Seal the joint between a robot's motor barrel and its plastic end cap (PC-ABS) against coolant mist (IP54).

- Datum: the barrel's axis. The barrel's end face is a ring from 68 to 74 mm radius; on a second barrel with the same cap it begins at 67 mm.
- Of the lugs in the opening, flush with that face, three concern the seal. They are 14 mm wide, with rounded ends, and reach in to 49 mm radius, 120° apart.
- The cap's edge is 3 mm thick, from 71 to 74 mm radius.
- On each lug, at 56 mm radius, a 7.5 mm collar of the cap passes through the seal and holds the joint open by exactly 1 mm.
- The cap is taken off for service and refitted by hand.
- Cables pass through the opening and must not be hindered.
- 800 a year.

The collars hold the gap at 1 mm, so the seal has to be thicker than that when free, and soft enough for a thin plastic edge to press. Closed-cell foam 1.5 mm thick is squeezed by a third. It takes up small unevenness of the casting, and its closed cells don't draw coolant in. The foam must be of nitrile rubber (NBR/PVC): coolant carries oil, in which the commoner EPDM swells. Plasticiser from such foam can crack the cap's PC-ABS, so it must be a grade that its maker clears for contact with that plastic.

The ring covers the face that both barrels share, from 68 to 73.7 mm radius. It stops 0.3 mm short of the edge, so that no foam shows outside. At 5.7 mm it is nearly twice as wide as the cap's edge, which therefore stays on it if the cap sits a little off centre.

Three tabs follow the lugs. The collars pass through their 7.5 mm holes, with 3.25 mm of foam at each side. They seal round the screws and also hold the loose ring in place while the cap goes on.

It is cut from sheet on a knife plotter, without a tool. A laser won't do, as it drives hydrogen chloride out of the PVC in the foam.

The part in build123d (millimetres):

```python
"""Cap gasket."""

import math
from dataclasses import dataclass, replace
from build123d import *

J2_AHEAD, J2_HEIGHT = 85, 350


def facing(way, x=0, y=0, z=0, turn=0):
    """A plane through a point that looks along "+X", "-Y" and so on."""
    normal = Vector(*(int(way[0] + "1") * (axis == way[1]) for axis in "XYZ"))
    return Plane(Plane((x, y, z), (0, 1, 0) if way[1] == "X" else (1, 0, 0), normal).location * Rot(0, 0, turn))


def polar(radius, angle):
    return radius * math.cos(math.radians(angle)), radius * math.sin(math.radians(angle))


def circle_of(pcd, count, first=0):
    return tuple(polar(pcd / 2, first + 360 * k / count) for k in range(count))


PITCH = {3: 0.5, 4: 0.7, 5: 0.8, 6: 1, 8: 1.25}


@dataclass(frozen=True, eq=False)
class Bolts:
    """A pattern of screws. The threads start in `face`, which looks toward the heads."""
    face: Plane
    spots: tuple
    size: int
    length: int
    grip: float = 0
    standard: str = "ISO4762"
    wall: float = 0  # tapped right through a wall of this thickness

    @property
    def thread_depth(self):
        return self.wall or math.ceil(self.length - self.grip + 1.5 * PITCH[self.size])

    @property
    def drill_depth(self):
        return self.wall or self.thread_depth + math.ceil(2 * PITCH[self.size])

    def places(self, height=0):
        return [self.face.location * Pos(x, y, height) for x, y in self.spots]

    def on(self, face):
        return replace(self, face=face)


FOAM = 1.5
SPACER_D = {3: 6, 4: 7}
LIMITER_BOSS_D = {3: 6.4, 4: 7.5}
BARREL_FROM = -82
BARREL_ROOM_R = 68
CAP_R = 74
CAP_WALL = 3
CAP_SPOTS = circle_of(112, 3)
SHOULDER_CAP_SCREWS = Bolts(facing("-Y", J2_AHEAD, BARREL_FROM, J2_HEIGHT), CAP_SPOTS, 4, 10, CAP_WALL)
CUT = Mode.SUBTRACT


def outline(points, radius=0):
    with BuildSketch() as sketch:
        area = sum(a[0] * b[1] - a[1] * b[0] for a, b in zip(points, [*points[1:], points[0]]))
        Polygon(*(points if area > 0 else points[::-1]), align=None)
        if radius:
            fillet(sketch.vertices(), radius)
    return sketch.face()


def oblong(x0, x1, y0, y1, radius=0):
    return outline([(x0, y0), (x1, y0), (x1, y1), (x0, y1)], radius)


def punched(d, spots):
    with Locations(*spots):
        Circle(d / 2, mode=CUT)


def packing(outer, window, bolts, holes=SPACER_D):
    """A foam gasket with holes for the spacers or collars"""
    with BuildPart() as gasket:
        with BuildSketch():
            add(outer)
            add(window, mode=CUT)
            punched(holes[bolts.size], bolts.spots)
        extrude(amount=FOAM)
    return gasket.part


def disc(radius):
    return Face(Wire.make_circle(radius))


tabs = [Rot(0, 0, angle) * oblong(math.hypot(*CAP_SPOTS[0]) - 7, 80, -7, 7, 6) for angle in (0, 120, 240)]

result = packing(disc(CAP_R - 0.3), disc(BARREL_ROOM_R) - tabs, SHOULDER_CAP_SCREWS, LIMITER_BOSS_D)
```
